Please design the lower plate of a folding eight-rotor drone's centre frame; 40 a year, used outdoors. Datum: the aircraft's centre, on the plane where the arm forks sit.

- Eight forks stand on top, every 45 degrees. Each has four M3 threads, at radius 95 and 109, 10.5 to either side of its arm's line. A hand on an arm's tip puts 23 N m into a fork, shared with a second plate 20 above.
- Under each fork a latch spring (4 outside, 3 inside, 12 long) lies radially, 1 below the datum, from radius 109.5. It pushes a pawl whose pin is at radius 126, 5 above the datum. The plate seats the spring and stops the pawl after 20 degrees.
- Circuit board: M3 at (±36, ±15). Hanger posts for 2.4 kg: M4 at (±66.5, ±45).
- A battery socket 44 x 23 at (0, 19.5) and its looped leads, back to y = -20, pass through the middle.
- Three cable grommets, each for a hole of 16: (±32, -76), (36, 92). Two 6.4 rain spouts: (±33, 71).

Everything here is a hole pattern in one plane, so I laser cut it from 2 mm 7075-T6 sheet, tumble off the burrs and anodise it. No bends or threads are needed.

The arm's 23 N m acts across two plates about 22 apart, so this one sees roughly 1 kN in its own plane. Over four M3 screws that is 1,000 / (4 x 3 x 2) = 42 MPa of bearing.

The disc is 236 across, which covers the outer fork screws. The opening of 56 x 124 passes the battery socket and the loop of its leads, and leaves land for the board's screws. Four round windows of 26 take out weight between the forks.

Each latch spring lies in a slot 5 wide that runs out at the rim. A prong 2 wide stands in the slot. Its 2 x 2 section measures 2.8 across the corners, so it fits inside the coil. The prong is 9.2 long, and its tip is the pawl's stop at 20 degrees, so no separate seat or stop is needed.

The part in CadQuery (millimetres):

```python
"""Lower plate. z is measured from its underside, so the brief's datum, where the forks sit, is at z = 2."""

import math
import cadquery as cq

ARMS = 8
ARM_STEP = 45
FOLD_R = 143
M3_CLEAR = 3.4
M4_CLEAR = 4.5
FORK_LOW = -5
FORK_SCREWS = [(x, y) for x in (-48, -34) for y in (-10.5, 10.5)]
PAWL_X = -17
PAWL_HUB = 4.5
LATCH_SWING = 20
PAWL_BACK = PAWL_X - PAWL_HUB
SPRING_SLOT_W = 5
PRONG_W = 2
LATCH_SPRING_L = 12
SPRING_SEAT = PAWL_BACK - LATCH_SPRING_L
PLATE_T = 2
PLATE_R = 118
LOWER_OPENING = (56, 124)
PLATE_WINDOW = 26
PLATE_WINDOW_R = 98
LEAD_HOLE, WIRE_HOLES, CAMERA_HOLE = 16, [(x, -76) for x in (-32, 32)], (36, 92)
BOARD_SCREWS = [(x, y) for x in (-36, 36) for y in (-15, 15)]
DRAINS = [(x, 71) for x in (-33, 33)]
SPOUT_HOLE = 10
RAIL_X = 77.5
CLAMP_EAR = 11
HANGERS = [(x, y) for x in (CLAMP_EAR - RAIL_X, RAIL_X - CLAMP_EAR) for y in (-45, 45)]


def sin(a):
    return math.sin(math.radians(a))


def cos(a):
    return math.cos(math.radians(a))


def round_frame(points, radius=0):
    """The places of one arm's points in all arms."""
    return [((x + radius) * cos(a) - y * sin(a), (x + radius) * sin(a) + y * cos(a)) for a in range(0, 360, ARM_STEP) for x, y in points]


prong = PAWL_X - (PAWL_HUB + (PLATE_T - FORK_LOW) * sin(LATCH_SWING)) / cos(LATCH_SWING) - SPRING_SEAT  # its tip stops the pawl
opening = cq.Workplane("XY").rect(*LOWER_OPENING).extrude(PLATE_T).edges("|Z").fillet(12)
windows = [(x * PLATE_WINDOW_R * cos(ARM_STEP / 2), y * PLATE_WINDOW_R * sin(ARM_STEP / 2)) for x in (-1, 1) for y in (-1, 1)]

plate = (
    cq.Workplane("XY")
    .circle(PLATE_R)
    .extrude(PLATE_T)
    .cut(opening)
    .pushPoints(windows)
    .circle(PLATE_WINDOW / 2)
    .cutBlind(PLATE_T)
    # each latch spring sits on a prong
    .polarArray(FOLD_R + SPRING_SEAT + LATCH_SPRING_L / 2, 0, 360, ARMS)
    .rect(LATCH_SPRING_L, SPRING_SLOT_W)
    .cutBlind(PLATE_T)
    .polarArray(FOLD_R + SPRING_SEAT + prong / 2, 0, 360, ARMS)
    .rect(prong, PRONG_W)
    .extrude(PLATE_T)
    .pushPoints(round_frame(FORK_SCREWS, FOLD_R) + BOARD_SCREWS)
    .circle(M3_CLEAR / 2)
    .cutBlind(PLATE_T)
    .pushPoints(HANGERS)
    .circle(M4_CLEAR / 2)
    .cutBlind(PLATE_T)
    .pushPoints([*WIRE_HOLES, CAMERA_HOLE])
    .circle(LEAD_HOLE / 2)
    .cutBlind(PLATE_T)
    .pushPoints(DRAINS)
    .circle(SPOUT_HOLE / 2)
    .cutBlind(PLATE_T)
)

result = plate
```
